Two of these plates form the floor of a toy robot's scoop, and a third stands upright at the robot's back. Each covers 3 x 5 holes of a 15 mm grid.

On the scoop, measure back from the front row of holes. Pins come up through that row. The plate rests on a frame member about 16 mm back, near one side edge. The hinge axis lies below the 45 mm row, on a carrier that is pinned to your plate at 60 mm. Cargo is only 30 g, but a child may lean on the front edge with 22 N per plate.

Holes are 8.0 mm with a recess of 10.2 x 1.8 mm at each mouth; thickness is 6.5 mm. Plates and beams lie edge to edge on the grid, and either face may be up. 300,000 a year, for indoor play.

Three by five holes on the grid give 45 x 75 mm. The plate stops 0.2 mm short on every side, at 44.6 x 74.6 mm, so that neighbours go in without forcing.

A solid 6.5 mm plate would be heavy and would sink. Each face instead has 2.3 mm pockets, which leave a 1.9 mm web inside a 1.4 mm rim. Rings carry the holes, and small ties join ring to ring.

The worst bending is just behind the rest, between two rows: about 0.38 N m with 22 N on the front edge. Rims, web and ties give a section modulus near 32 mm³ there, so the stress is about 12 MPa. That is safe in ABS, which also keeps flat and takes a bright colour.

Both faces are the same, so a child cannot fit it wrong way up. Draft runs from mid-thickness to both faces, and the core pins meet there, in a plain two-plate mould.

The model, in CadQuery:

```python
"""Fifteen-hole plate. The origin is its middle, at half thickness; on the scoop, the front row of holes is at y = -30 and +y points back."""

from math import radians, sqrt, tan
import cadquery as cq

PITCH = 15
THICK = 6.5  # beams and plates
WIDTH = 14.6  # a beam: 0.2 short of the grid on each side
DRAFT = 1
RIB_DRAFT = 0.6
EDGE_R = 0.4
HOLE_D = 8
RECESS_D, RECESS_DEEP, MOUTH = 10.2, 1.8, 0.25
RING_D, RIM, POCKET_DEEP, POCKET_R, TIE_R = 12.8, 1.4, 2.3, 0.5, 1
FLOOR = THICK / 2 - POCKET_DEEP


def socket(deep):
    """The room of a kit hole, from its mouth at z = 0 downward."""
    lean = tan(radians(RIB_DRAFT))
    profile = [
        (0, 0), (RECESS_D / 2 + MOUTH, 0), (RECESS_D / 2, -MOUTH), (RECESS_D / 2 - RECESS_DEEP * lean, -RECESS_DEEP),
        (HOLE_D / 2 + (deep - RECESS_DEEP) * lean, -RECESS_DEEP), (HOLE_D / 2, -deep), (0, -deep)]
    return cq.Workplane("XZ").polyline(profile).close().revolve(360, (0, 0, 0), (0, 1, 0)).val()


def web_outline(border, z, inset):
    """The outer edge of the web at height z, drawn in by inset: along the rim and round the inside of each border ring."""
    across = WIDTH / 2 - RIM - POCKET_R  # from a ring's middle to the middle of a rounded corner
    along = sqrt((RING_D / 2 + POCKET_R) ** 2 - across ** 2)
    r = POCKET_R - inset
    paths = []
    for i, hole in enumerate(border):
        u = (hole - border[i - 1]).normalized()
        v = (border[(i + 1) % len(border)] - hole).normalized()
        out_u, out_v = cq.Vector(u.y, -u.x, 0), cq.Vector(v.y, -v.x, 0)
        c1 = hole - u * along + out_u * across
        c2 = hole + v * along + out_v * across
        to_1, to_2 = (hole - c1).normalized(), (hole - c2).normalized()
        paths.append((
            c1 + out_u * r, c1 + (out_u + to_1).normalized() * r, c1 + to_1 * r,
            hole - (out_u + out_v).normalized() * (RING_D / 2 + inset),
            c2 + to_2 * r, c2 + (out_v + to_2).normalized() * r, c2 + out_v * r))

    start = paths[-1][-1]
    wire = cq.Workplane("XY", origin=(0, 0, z)).moveTo(start.x, start.y)
    for p in paths:
        wire = (
            wire.lineTo(p[0].x, p[0].y)
            .threePointArc(p[1], p[2])
            .threePointArc(p[3], p[4])
            .threePointArc(p[5], p[6])
        )
    return wire.close().val()


def grid(columns, rows):
    return [((i - (columns - 1) / 2) * PITCH, (k - (rows - 1) / 2) * PITCH) for i in range(columns) for k in range(rows)]


columns = 3
rows = 5

holes = grid(columns, rows)
x, y = holes[-1]

# the holes along the border, counterclockwise
corners = [cq.Vector(*p) for p in [(-x, -y), (x, -y), (x, y), (-x, y)]]
border = []
for a, b in zip(corners, corners[1:] + corners[:1]):
    for i in range(round((b - a).Length / PITCH)):
        border.append(a + (b - a).normalized() * (PITCH * i))

# rim, web, a ring round each hole and a tie between neighbouring rings
lean = POCKET_DEEP * tan(radians(DRAFT))
pockets = cq.Workplane(obj=cq.Solid.makeLoft(
    [web_outline(border, FLOOR, lean), web_outline(border, THICK / 2, 0)], True))
rings = (
    cq.Workplane("XY", origin=(0, 0, FLOOR))
    .pushPoints([(hx, hy) for hx, hy in holes if abs(hx) < x and abs(hy) < y])
    .circle(RING_D / 2 + lean)
    .extrude(POCKET_DEEP, taper=DRAFT)
)
pockets = pockets.cut(rings)
for ax, ay in holes:
    for plane, bx, by in (("YZ", ax + PITCH, ay), ("XZ", ax, ay + PITCH)):
        if bx < x + 1 and by < y + 1:
            tie = (
                cq.Workplane(plane, origin=((ax + bx) / 2, (ay + by) / 2, FLOOR))
                .circle(TIE_R)
                .extrude((PITCH - RING_D + 1) / 2, both=True)
            )
            pockets = pockets.cut(tie)

room = socket(THICK / 2)
sockets = (
    cq.Workplane("XY", origin=(0, 0, THICK / 2))
    .pushPoints(holes)
    .eachpoint(lambda loc: room.moved(loc), useLocalCoordinates=True)
)

result = (
    cq.Workplane("XY")
    .rect(2 * x, 2 * y)
    .offset2D(WIDTH / 2)
    .extrude(THICK / 2, taper=DRAFT)
    .faces(">Z")
    .edges()
    .fillet(EDGE_R)
    .cut(pockets)
    .cut(sockets)
    .mirror("XY", union=True)
)
```
